Between two upright slides sits a gear that lifts one as it lowers the other, 14 mm each way from level. The slides carry steel racks of module 0.8 and 20° pressure angle, 4 mm thick, whose pitch lines run 7.2 mm to either side of the motor's axis; measured forward from the mounting plate's front face, the racks lie at 10 to 14 mm and the motor's 5 mm shaft, which has a flat, ends at 16. The drive gives 20 N at the racks and 35 N at its peak, runs dry of oil near circuit boards, and is built 150 times a year.

Pitch lines 14.4 mm apart at module 0.8 give 14.4 / 0.8 = 18 teeth. That is just above the 17 at which a 20° gear starts to be undercut, so the teeth keep their full root.

Brass runs quietly on steel with little grease. The blank is turned and reamed in one chucking, and then hobbed on an arbor through its bore, which keeps the teeth true to the bore. The teeth are 6 mm wide and overlap the 4 mm racks by 1 mm on each side, so small errors along the shaft don't narrow the contact. At the peak a single tooth sees 35 / (4 x 0.8 x 0.31) = 35 MPa. They are cut 0.08 mm thin for backlash.

Behind them a 12 mm hub, 8 mm long, stops 1 mm short of the plate. Its wall of 3.5 mm gives an M3 set screw seven turns, and the screw bears on the shaft's flat.

CAD program (FreeCAD, mm):

```python
"""Pinion. z runs forward along the motor's shaft; z = 0 is the back of the teeth, 9 mm in front of the mounting plate's front face."""

import math
import FreeCAD as App
import Part
from FreeCAD import Vector

BACK = Vector(0, 1, 0)
MOTOR_BORE = 5.02
MODULE, PINION_TEETH, PINION_W, BACKLASH = 0.8, 18, 6, 0.08
PINION_R = MODULE * PINION_TEETH / 2

PINION_HUB, PINION_HUB_L = 12, 8


def make_pinion():
    base, root, tip = PINION_R * math.cos(math.radians(20)), PINION_R - 1.25 * MODULE, PINION_R + MODULE

    def involute(radius):
        pressure = math.acos(min(base / radius, 1))
        return math.tan(pressure) - pressure

    def flank(radius, side):
        angle = (math.pi * MODULE / 2 - BACKLASH) / (2 * PINION_R) + involute(PINION_R) - involute(radius)
        return Vector(radius * math.cos(angle), side * radius * math.sin(angle), 0)

    radii = [root] + [base + (tip - base) * k / 3 for k in range(4)]
    tooth = [flank(r, -1) for r in radii] + [flank(r, 1) for r in radii[::-1]]
    pitch = 360 / PINION_TEETH
    gap_middle = App.Rotation(Vector(0, 0, 1), pitch / 2).multVec(Vector(root, 0, 0))
    next_tooth = App.Rotation(Vector(0, 0, 1), pitch).multVec(tooth[0])

    edges = []
    for i in range(PINION_TEETH):
        turn = App.Rotation(Vector(0, 0, 1), i * pitch)
        edges += Part.makePolygon([turn.multVec(p) for p in tooth]).Edges
        gap = [turn.multVec(p) for p in (tooth[-1], gap_middle, next_tooth)]
        edges.append(Part.Arc(*gap).toShape())
    pinion = Part.Face(Part.Wire(edges)).extrude(Vector(0, 0, PINION_W))

    hub = Part.makeCylinder(PINION_HUB / 2, PINION_HUB_L, Vector(0, 0, -PINION_HUB_L))
    pinion = pinion.fuse(hub).removeSplitter()

    bore = Part.makeCylinder(MOTOR_BORE / 2, PINION_W + PINION_HUB_L, Vector(0, 0, -PINION_HUB_L))
    screw_hole = Part.makeCylinder(3 / 2, PINION_HUB / 2 + 1, Vector(0, 0, -PINION_HUB_L / 2), BACK)
    return pinion.cut(bore).cut(screw_hole).removeSplitter()


result = make_pinion()
Part.show(result)
```
